- Mounts a servo motor on the shelf of a robot's lift carriage and lets its belt be tensioned. One motor's bracket stands on the shelf, the other hangs under it, turned over; one part must fit both.
- Datum: motor axis; z from the shelf's face, toward the shaft's end.
- Motor: 40 mm square, 0.5 kg, its body reaching back past the shelf. The face lies at z 11 and has a 30 mm pilot and two M4 screws on a 46 mm circle, at 45°.
- Shelf: a tongue 15 mm thick, y 21 to 41, with M4 threads at (-13, 28) and (13, 34). The other bracket's threads lie beside them.
- Belt: 10 mm wide, middle at z 30, running to a gear at (-73.9, 31), crossing above the tongue. Tensioning: 2.5 mm each way along x.
- Belt pull: 0.39 N m / 11.5 mm = 34 N, plus tension.
- Two per robot, 400 a year.

The motor's face has to stand 11 mm off the shelf while its body reaches back past it. So the foot points backward, alongside the motor: a 5 mm plate carries the motor, and a foot of 42 x 18 mm reaches 11 mm behind the plate's face. The foot begins 22 mm from the axis, 2 mm clear of the motor's side. I mill the whole from 6061 plate.

Two slots, 5.5 mm wide with 5 mm of travel, let the motor slide along x. They are staggered by 6 mm across the foot. When the same bracket is turned over under the shelf, its screws therefore come beside the upper ones and not against their tips.

The foot is 16 mm thick in all and ends level with the plate. The belt's near edge runs 9 mm above it, which leaves room for washers and cap heads underneath.

A 30.04 mm hole centres the motor's pilot, and two M4 threads hold the motor.

The part in build123d (millimetres):

```python
"""Motor bracket."""

import math
from functools import cache
from build123d import *

FIT = 0.04
DECK_T = 15
LOWER_DECK_Z = 100
UPPER_DECK_Z = 175
REGISTER = 2
GEAR_CASE_H = 25
GEAR_IN_L = 10
REACH_GEAR_Z, TURN_GEAR_Z = (z + REGISTER - GEAR_CASE_H for z in (LOWER_DECK_Z, UPPER_DECK_Z))
MOTOR_CIRCLE = 46
MOTOR_PILOT = 30
BELT_OUT, MOTOR_SIDE, MOTOR_PLATE_T = 19, 31, 5
MOTOR_SLOTS = [(-13, MOTOR_SIDE - 3), (13, MOTOR_SIDE + 3)]
MOTOR_SLOT_W, MOTOR_TRAVEL = 5.5, 5
PULLEY_W = 12
PULLEY_WEB = 3
UP = (0, 0, 1)
ON_FLOOR = (Align.CENTER, Align.CENTER, Align.MIN)
CUT = Mode.SUBTRACT


def polar(r, angle):
    return r * math.cos(math.radians(angle)), r * math.sin(math.radians(angle))


def ring(circle, count, start=0.0):
    return [polar(circle / 2, start + 360 * k / count) for k in range(count)]


def level(points, z, dx=0):
    """Places in plan, at a height."""
    return [(x + dx, y, z) for x, y in points]


def disc(d, z0, z1, at=(0, 0), mode=Mode.ADD):
    with Locations((*at, z0)):
        Cylinder(d / 2, z1 - z0, align=ON_FLOOR, mode=mode)


def slab(x0, x1, y0, y1, z0, z1, mode=Mode.ADD):
    with Locations(((x0 + x1) / 2, (y0 + y1) / 2, (z0 + z1) / 2)):
        Box(abs(x1 - x0), abs(y1 - y0), abs(z1 - z0), mode=mode)


def drill(points, way, d, depth):
    with Locations(*[Plane(p, z_dir=way) for p in points]):
        Cylinder(d / 2, depth, align=ON_FLOOR, mode=CUT)


REACH_BELT_Z, TURN_BELT_Z = (z - GEAR_IN_L - PULLEY_WEB + PULLEY_W / 2 for z in (REACH_GEAR_Z, TURN_GEAR_Z))
DECK_SEAT = LOWER_DECK_Z + DECK_T - (TURN_BELT_Z - BELT_OUT)
MOTOR_HOLES = ring(MOTOR_CIRCLE, 2, 45)


def motor_bracket(seat, slots):
    """The motor's face lies on z = 0 with its shaft up; the slotted foot bears at z = seat."""
    z0, z1 = min(seat, 0), max(seat, MOTOR_PLATE_T)
    with BuildPart() as bracket:
        slab(-21, 21, -21, MOTOR_SIDE + 9, 0, MOTOR_PLATE_T)
        slab(-21, 21, MOTOR_SIDE - 9, MOTOR_SIDE + 9, z0, z1)
        disc(MOTOR_PILOT + FIT, 0, MOTOR_PLATE_T, mode=CUT)
        drill(level(MOTOR_HOLES, 0), UP, 4, MOTOR_PLATE_T)
        with BuildSketch(Plane.XY.offset(z0)):
            with Locations(*slots):
                SlotCenterToCenter(MOTOR_TRAVEL, MOTOR_SLOT_W)
        extrude(amount=z1 - z0, mode=CUT)
    return bracket.part


@cache
def make_motor_bracket():
    return motor_bracket(DECK_SEAT, MOTOR_SLOTS)


result = make_motor_bracket()
```
